Carry the brake end of the horizontal belt shaft in a wafer robot's lift, together with its spring brake and a removable cheek that holds the shaft's other bearing. The shaft lies 30 mm above a flat deck; along it from the brake's face come a flanged bearing (19 mm outside, 6 mm wide, flange 22 x 1.5 mm) at 0 to 6 mm, a pulley 23 mm across with its hub at 9 to 29 mm, and the 28 mm wide cheek from 31 mm, while the belt's clamp needs the space above the pulley from 10 mm on. The brake is 56 mm across, has three M3 screws on a 50 mm circle and holds 1.3 N m, or 134 N at the belt; technicians must slip the endless belt, 2.5 mm thick over its teeth, off the cheek end, and 100 clean-room robots are built a year. A cable tie mount for the wires of the brake and the lift's sensors sits on top of the block, held by one M3 screw.

Both shaft bearings must line up again after every belt change, so one block milled from 6061-T6 holds the brake's bearing and the dowel holes for the cheek, cut in one set-up. The flange is 56 mm wide like the brake and 8 mm thick, which leaves 2 mm to the belt's clamp. The bearing is lightly pressed into a 19 mm seat. Its flange lies in a recess 1.5 mm deep that the brake closes, so no retaining ring is needed. The three brake screws share 1.3 N m / 25 mm = 52 N.

The foot is 28 mm wide and 14 mm high. Under the pulley that leaves 30 − 14 − 11.5 = 4.5 mm, through which the 2.5 mm belt slides off. Corners of 10.5 mm radius widen the foot's root at the flange from 28 to 49 mm. Two dowel seats place the block on the deck and four M4 threads hold it.

The part in CadQuery (millimetres):

```python
"""Bearing block. The origin is on the shaft's axis at the brake's face; y runs along the shaft toward the cheek,
z points up, and the deck is at z = -30. DRIVE_X, DRIVE_TIE_X, BRAKE_Y and DECK_Z are places in the whole robot."""

import math
import cadquery as cq

UP = cq.Vector(0, 0, 1)
DOWN = cq.Vector(0, 0, -1)
RIGHT = cq.Vector(1, 0, 0)
BACK, FRONT, ZERO = cq.Vector(0, 1, 0), cq.Vector(0, -1, 0), cq.Vector(0, 0, 0)
BOTH = (-1, 1)
PITCH = {3: 0.5, 4: 0.7}
B698 = (8, 19, 6)
F698 = (22, 1.5)
LEAD_IN = 0.5
RING_PRESS = 0.006
PIN_PLAY = 0.03
PIN_SLOT = 1.5
DECK_Z = 153
DECK_T = 8
DECK_TOP = DECK_Z + DECK_T
DRIVE_X = 78
DRIVE_H = 30
CHEEK_T = 8
CHEEK_W = 28
BRACKET_W = 56
BLOCK_FLOOR = 14
BRAKE_Y, BRAKE_L, BRAKE_CIRCLE, BEARING_SPAN = -66, 20, 50, 39
BLOCK_PINS = 22
BLOCK_ACROSS = 18
BLOCK_ALONG = 12
BLOCK_FILLET = 10.5
CHEEK_SCREW_H = 9.5
CHEEK_SPAN = 8
CHEEK_PINS = 20
DRIVE_Z = DECK_TOP + DRIVE_H
BLOCK_L = BEARING_SPAN - CHEEK_T
BEARING_BLOCK_AT = cq.Vector(DRIVE_X, BRAKE_Y, DRIVE_Z)
BLOCK_FOOT = cq.Vector(DRIVE_X, BRAKE_Y + BLOCK_L / 2, DECK_TOP)
CHEEK_FOOT = cq.Vector(DRIVE_X, BRAKE_Y + BLOCK_L, DECK_TOP + CHEEK_SCREW_H)
DRIVE_TIE_X = 90
TIE_FOOT = 1.5


def radial(angle):
    return cq.Vector(math.cos(math.radians(angle)), math.sin(math.radians(angle)), 0)


def circle(d, count, first, centre):
    return [centre + radial(first + 360 * k / count) * (d / 2) for k in range(count)]


def pair(centre, way, span):
    return [centre + way * (side * span / 2) for side in BOTH]


def square(centre, way, span, other, other_span):
    return [p for c in pair(centre, way, span) for p in pair(c, other, other_span)]


class Screws:
    """Like screws. mouths: where they enter the tapped piece; way: toward the heads;
    grip: from the mouth to the head's seat."""

    def __init__(self, m, length, mouths, way, grip):
        self.m = m
        self.length = length
        self.mouths = mouths
        self.way = way
        self.grip = grip


class Dowels:
    """Like pins. mouths: where they leave the piece that they are pressed into; way: toward the piece that they locate."""

    def __init__(self, d, mouths, way, proud):
        self.d = d
        self.mouths = mouths
        self.way = way
        self.proud = proud


BEARING_BLOCK_DOWELS = Dowels(3, pair(BLOCK_FOOT, BACK, BLOCK_PINS), UP, 4)
BEARING_BLOCK_SCREWS = Screws(4, 16, square(BLOCK_FOOT, RIGHT, BLOCK_ACROSS, BACK, BLOCK_ALONG), DOWN, DECK_T)
CHEEK_SCREWS = Screws(3, 16, pair(CHEEK_FOOT, RIGHT, CHEEK_SPAN), BACK, CHEEK_T)
CHEEK_DOWELS = Dowels(3, pair(CHEEK_FOOT, RIGHT, CHEEK_PINS), FRONT, 4)
BRAKE_SCREWS = Screws(3, 25, [BEARING_BLOCK_AT + cq.Vector(p.x, 0, p.y) for p in circle(BRAKE_CIRCLE, 3, 90, ZERO)], FRONT, BRAKE_L)
DRIVE_TIE_SCREWS = Screws(3, 6, [cq.Vector(DRIVE_TIE_X, BRAKE_Y + CHEEK_T / 2, DRIVE_Z + BRACKET_W / 2)], UP, TIE_FOOT)


def on(point, way, x=None):
    """A workplane whose z points along way."""
    return cq.Workplane(cq.Plane(origin=point, xDir=x, normal=way))


def bore(d, depth, start, way):
    return on(start, way).circle(d / 2).extrude(depth)


def drill(d, depth, start, way):
    """A blind hole that ends in the drill's point."""
    return bore(d, depth, start, way).union(cq.Solid.makeCone(d / 2, 0, 0.3 * d, start + way * depth, way))


def seat(d, depth, start, way):
    """A fitting bore with a lead-in at its mouth."""
    return bore(d, depth, start, way).union(cq.Solid.makeCone(d / 2 + LEAD_IN, d / 2, LEAD_IN, start, way))


def thread(m, reach, start, way):
    """A blind tapped hole for a screw that goes in by reach."""
    depth = math.ceil(2 * (reach + 1.5 * PITCH[m])) / 2
    return bore(m, depth, start, way).union(drill(m - PITCH[m], depth + 2 * PITCH[m], start, way))


def tapped(body, screws, origin, through=None):
    way = screws.way * -1
    for mouth in screws.mouths:
        if through:
            body = body.cut(bore(screws.m, through, mouth - origin, way))
        else:
            body = body.cut(thread(screws.m, screws.length - screws.grip, mouth - origin, way))
    return body


def reaming_drill(d):
    return math.floor(10 * d - 0.99) / 10


def reamed(d, depth, start, way):
    """A blind reamed hole, with the drill's end below it."""
    return bore(d, depth, start, way).union(drill(reaming_drill(d), depth + 1, start, way))


def located(body, dowels, origin):
    """A hole for the first dowel, and for the second a slot that takes up the error in their pitch."""
    first, second = (mouth - origin for mouth in dowels.mouths)
    d, depth = dowels.d + PIN_PLAY, dowels.proud + 1
    slot = on(second, dowels.way, second - first).slot2D(PIN_SLOT * dowels.d + PIN_PLAY, d).extrude(depth)
    return body.cut(reamed(d, depth, first, dowels.way)).cut(slot)


# the brake's flange
flange = cq.Workplane("XY", origin=(0, 0, -DRIVE_H)).box(
    BRACKET_W, CHEEK_T, DRIVE_H + BRACKET_W / 2, centered=(True, False, False)
)
foot = cq.Workplane("XY", origin=(0, CHEEK_T, -DRIVE_H)).box(
    CHEEK_W, BLOCK_L - CHEEK_T, BLOCK_FLOOR, centered=(True, False, False)
)
part = (
    flange.union(foot)
    .edges("|Z")
    .edges(cq.selectors.BoxSelector(
        (-CHEEK_W / 2 - 1, CHEEK_T - 1, -DRIVE_H),
        (CHEEK_W / 2 + 1, CHEEK_T + 1, BLOCK_FLOOR - DRIVE_H),
    ))
    .fillet(BLOCK_FILLET)
)
part = part.cut(bore(F698[0] + 1, F698[1], ZERO, BACK))  # the brake shuts the bearing's flange in
part = part.cut(seat(B698[1] - RING_PRESS, CHEEK_T, BACK * F698[1], BACK))
part = located(part, BEARING_BLOCK_DOWELS, BEARING_BLOCK_AT)
part = located(part, CHEEK_DOWELS, BEARING_BLOCK_AT)
part = tapped(part, BRAKE_SCREWS, BEARING_BLOCK_AT, CHEEK_T)
for screws in (DRIVE_TIE_SCREWS, BEARING_BLOCK_SCREWS, CHEEK_SCREWS):
    part = tapped(part, screws, BEARING_BLOCK_AT)

result = part
```
